Please design the screw for a 35 mm² terminal in a surge protector. It's tightened to 4.5 N m, and its tip bears on a brass bar. Heights count from the top of that bar.

The screw runs in a steel cage with 3.6 mm of M6 x 1 thread, and draws it up to clamp the wire. The cage's top is at 3.7 mm when the terminal is open and 11.6 when closed. A brass bridge with a 6.4 mm hole has its top at 14.4. The screw must also clamp a busbar fork on this bridge, 12 mm wide with a 6 mm slot, again with 3.75 kN.

The user reaches it from the front through a 7.8 mm hole in a plastic tube that ends at 22.1. The screw mustn't fall out, nor push the housing off when it's undone too far.

It sees vibration and -40 to 70 °C. There are two in each of 50,000 protectors a year.

Length decides whether this screw works. From head to tip it's 14.6 mm, so with the tip on the bar the head stays 0.2 mm above the bridge. Anything under 14.4 mm would land on the bridge and never press on the bar.

The head is 4 mm high, which leaves 3.5 mm of lift below the tube. With its 0.6 mm tip chamfer, the thread leaves the open cage about 0.4 mm before the head touches, so the screw then runs free and can't jack the housing off.

A 9.6 mm head can't pass the 7.8 mm hole, and it overlaps the fork by 1.8 mm on each side of the slot. A 4 mm hexagon socket, 2.6 deep, takes the key through the hole.

With a fork clamped, the thread sees 3,750 / 20.1 = 187 MPa of tension. The full torque would add 16 × 4,500 / (π × 5.06³) = 177 MPa of shear. I therefore harden it to class 8.8. At 100,000 a year it's cold headed with a rolled thread, then zinc plated.

CAD program (FreeCAD, mm):

```python
"""Clamp screw. Z = 0 is the underside of the head, which is 14.6 mm above the bar's top when the tip is on the bar."""

import math
import FreeCAD as App
import Part
from FreeCAD import Vector

THREAD = 6
SCREW_L = 14.6
HEAD_D = 9.6
HEAD_H = 4
HEAD_R = 0.8
SOCKET_AF = 4
SOCKET_H = 2.6

head = Part.makeCylinder(HEAD_D / 2, HEAD_H)
head = head.makeFillet(HEAD_R, [e for e in head.Edges if abs(e.CenterOfMass.z - HEAD_H) < 1e-4])

shank = Part.makeCylinder(THREAD / 2, SCREW_L, Vector(0, 0, -SCREW_L))
shank = shank.makeChamfer(0.6, [e for e in shank.Edges if abs(e.CenterOfMass.z + SCREW_L) < 1e-4])

screw = head.fuse(shank).removeSplitter()

corner_r = SOCKET_AF / 2 / math.cos(math.pi / 6)
corners = [
    Vector(corner_r * math.cos(i * math.pi / 3), corner_r * math.sin(i * math.pi / 3), HEAD_H)
    for i in range(6)
]
socket = Part.Face(Part.makePolygon(corners + corners[:1])).extrude(Vector(0, 0, -SOCKET_H))
screw = screw.cut(socket)

result = screw
Part.show(result)
```
